This shaft carries a servo motor's rotor and is its output, at up to 5,000 rpm and 19.8 N m. Positions run rearward from the mounting face. A 19 mm pulley sits on the front end, whose tip is at -40, with a 6 x 6 x 25 key and an M6 end screw; it pulls 500 N sideways at -20 and must stop clear of a pilot that ends at -2.8.

The front bearing, 20 mm bore, lies from 6.5 to 20.5 and must be held both ways. Rotor rings of 24 H7 bore are pressed on from the rear and fill 34 to 118.8. The rear bearing, 15 mm bore, lies from 129.5 to 140.5. A spacer and a resolver rotor of 9.52 mm bore, with a flat 4.2 mm from the axis in line with the key, follow up to 161, clamped by an M8 x 1 nut 6.8 high. Make 6,000 a year.

Bending stress is greatest in the undercut below the front bearing's rear edge. The rear bearing's 138 N acts 116 mm away, which makes 16 N m; on its 19.5 mm that is 22 MPa. Plain C45 is ample, turned from bar and ground on its seats between centres.

One collar of 26.5 mm, from 20.5 to 34, stops the front bearing on one side and the rotor rings on the other. From there every step gets smaller toward each end, so everything slides on to its own seat. A circlip groove at 6.5 closes the front bearing.

The rotor seat is 24.035 to 24.048, which holds the rings by the press fit alone and needs no key. The pulley's shoulder is at -4.3, 1.5 mm clear of the pilot. The keyway is open at the tip, so a cutter can run straight in, and 0.03 under 6 mm, so the key presses in. Undercuts let the grinding wheel run out at the seats.

The model, in FreeCAD:

```python
"""Shaft."""

import math
import FreeCAD as App
import Part
from FreeCAD import Vector

LEAD_IN = 0.5
PITCHES = {2.5: 0.45, 3: 0.5, 4: 0.7, 6: 1}
TAP_DRILLS = {2.5: 2.05, 3: 2.5, 4: 3.3, 6: 5}
PILOT_H = 2.8
FRONT_BEARING, FRONT_BEARING_AT = (20, 47, 14, 29.5), 6.5  # 6204-2RS, located; an optional 20 x 47 x 7 lip seal runs on the shaft in front of it
REAR_BEARING, REAR_BEARING_AT = (15, 35, 11, 21.4), 129.5  # 6202-2RS, floating
FRONT_SHOULDER_AT = FRONT_BEARING_AT + FRONT_BEARING[2]
WAVE_AT = REAR_BEARING_AT + REAR_BEARING[2]
SHAFT_CLIP_GROOVE = 19
SHAFT_CLIP_SLOT = 1.3
STACK_AT = 38
ROWS = 3
MAGNET_L = 25.4
SLEEVE_BORE = 24
SLEEVE_L = MAGNET_L + 0.2
ROTOR_L = ROWS * SLEEVE_L
BALANCE_T = 4
RESOLVER_AT, RESOLVER_L = 145, 16
RESOLVER_BORE = 9.52
RESOLVER_END = RESOLVER_AT + RESOLVER_L
RESOLVER_FLAT = 4.2
NUT_THREAD = 8
NUT_PITCH = 1
SHAFT_D, SHAFT_OUT = 19, 40
KEY_W = 6
KEYWAY_DEPTH = 3.5
KEYWAY_L = 32
KEYWAY_W = KEY_W - 0.03  # P9: the key is pressed in
END_THREAD, END_THREAD_L, END_CENTRE = 6, 16, 9  # with a 60 degree centre, DIN 332 D
SHOULDER_AT = -PILOT_H - 1.5  # a pulley that is drawn up to the shoulder clears the shield
K_FIT, SHRINK_FIT = 0.01, 0.04
SHAFT_END, TAIL_CENTRE = 169, 2.5  # the tail and its centre hole
SHAFT_STEPS = [  # diameter and where it ends
    (SHAFT_D + K_FIT, SHOULDER_AT),
    (FRONT_BEARING[0] + K_FIT, FRONT_SHOULDER_AT),
    (26.5, STACK_AT - BALANCE_T),
    (SLEEVE_BORE + SHRINK_FIT, STACK_AT + ROTOR_L + BALANCE_T + LEAD_IN),
    (20, REAR_BEARING_AT),
    (REAR_BEARING[0] + K_FIT, WAVE_AT - 0.3),
    (RESOLVER_BORE - 0.02, RESOLVER_END - 2),
    (NUT_THREAD, SHAFT_END),
]
COLLAR = 2  # the largest step
SHAFT_CHAMFER = 0.3
UNDERCUT_W, UNDERCUT_DEPTH = 1.5, 0.25  # at the ground shoulders
SHAFT_GROOVES = [  # floor diameter, from, to
    (SHAFT_D - 2 * UNDERCUT_DEPTH, SHOULDER_AT - UNDERCUT_W, SHOULDER_AT),
    (SHAFT_CLIP_GROOVE, FRONT_BEARING_AT - SHAFT_CLIP_SLOT, FRONT_BEARING_AT),
    (FRONT_BEARING[0] - 2 * UNDERCUT_DEPTH, FRONT_SHOULDER_AT - UNDERCUT_W, FRONT_SHOULDER_AT),
    (SLEEVE_BORE - 2 * UNDERCUT_DEPTH, STACK_AT - BALANCE_T, STACK_AT - BALANCE_T + UNDERCUT_W),
    (REAR_BEARING[0] - 2 * UNDERCUT_DEPTH, REAR_BEARING_AT, REAR_BEARING_AT + UNDERCUT_W),
    (NUT_THREAD - 1.5 * NUT_PITCH, RESOLVER_END - 2, RESOLVER_END),
]


def slope(length, angle):
    return length * math.tan(math.radians(angle))


def half_section(*points):
    """The outline through (radius, z) points, to be revolved about z."""
    corners = [Vector(radius, 0, z) for radius, z in points]
    return Part.Face(Part.makePolygon(corners + corners[:1]))


def revolve(section):
    return section.revolve(Vector(0, 0, 0), Vector(0, 0, 1), 360)


def drill_depth(thread, length):
    """How deep the tap drill's full diameter goes."""
    return length + 1.6 * PITCHES[thread]


def tapped_hole(thread, length):
    """A blind tapped hole from z = 0 toward +z, with its countersink and the drill's point."""
    major, core, depth, mouth = thread / 2, TAP_DRILLS[thread] / 2, drill_depth(thread, length), 0.05 * thread
    return revolve(half_section((0, 0), (major + mouth, 0), (major, mouth), (major, length), (core, length), (core, depth), (0, depth + slope(core, 20))))


def shaft_profile():
    """(radius, z) from tip to tail, each step with its lead-in."""
    points, start = [], -SHAFT_OUT
    for k, (diameter, end) in enumerate(SHAFT_STEPS):
        radius, edge = diameter / 2, LEAD_IN if k in (0, len(SHAFT_STEPS) - 1) else SHAFT_CHAMFER
        points += [(radius - edge, start), (radius, start + edge)] if k <= COLLAR else [(radius, start)]
        points += [(radius, end - edge), (radius - edge, end)] if k >= COLLAR else [(radius, end)]
        start = end
    return points


shaft = revolve(half_section((0, -SHAFT_OUT), *shaft_profile(), (0, SHAFT_END)))
for floor, start, end in SHAFT_GROOVES:
    shaft = shaft.cut(revolve(half_section((floor / 2, start), (floor / 2 + 2, start), (floor / 2 + 2, end), (floor / 2, end))))

tip = Vector(0, 0, -SHAFT_OUT)
shaft = shaft.cut(tapped_hole(END_THREAD, END_THREAD_L).translated(tip))
shaft = shaft.cut(Part.makeCone(END_CENTRE / 2, 0, slope(END_CENTRE / 2, 60), tip))
shaft = shaft.cut(Part.makeCone(TAIL_CENTRE / 2, 0, slope(TAIL_CENTRE / 2, 60), Vector(0, 0, SHAFT_END), Vector(0, 0, -1)))

# the output keyway is open at the tip
key_x, key_r = SHAFT_D / 2 - KEYWAY_DEPTH, KEYWAY_W / 2
key_start, key_end = -SHAFT_OUT - 1, -SHAFT_OUT + KEYWAY_L
a = Vector(key_x, -key_r, key_start)
b = Vector(key_x, -key_r, key_end - key_r)
c = Vector(key_x, key_r, key_end - key_r)
d = Vector(key_x, key_r, key_start)
keyway = Part.Wire([
    Part.LineSegment(a, b).toShape(),
    Part.Arc(b, Vector(key_x, 0, key_end), c).toShape(),
    Part.LineSegment(c, d).toShape(),
    Part.LineSegment(d, a).toShape(),
])
shaft = shaft.cut(Part.Face(keyway).extrude(Vector(KEY_W, 0, 0)))

shaft = shaft.cut(Part.makeBox(RESOLVER_BORE, RESOLVER_BORE, RESOLVER_L, Vector(RESOLVER_FLAT, -RESOLVER_BORE / 2, RESOLVER_AT - LEAD_IN)))

result = shaft.removeSplitter()
Part.show(result)
```
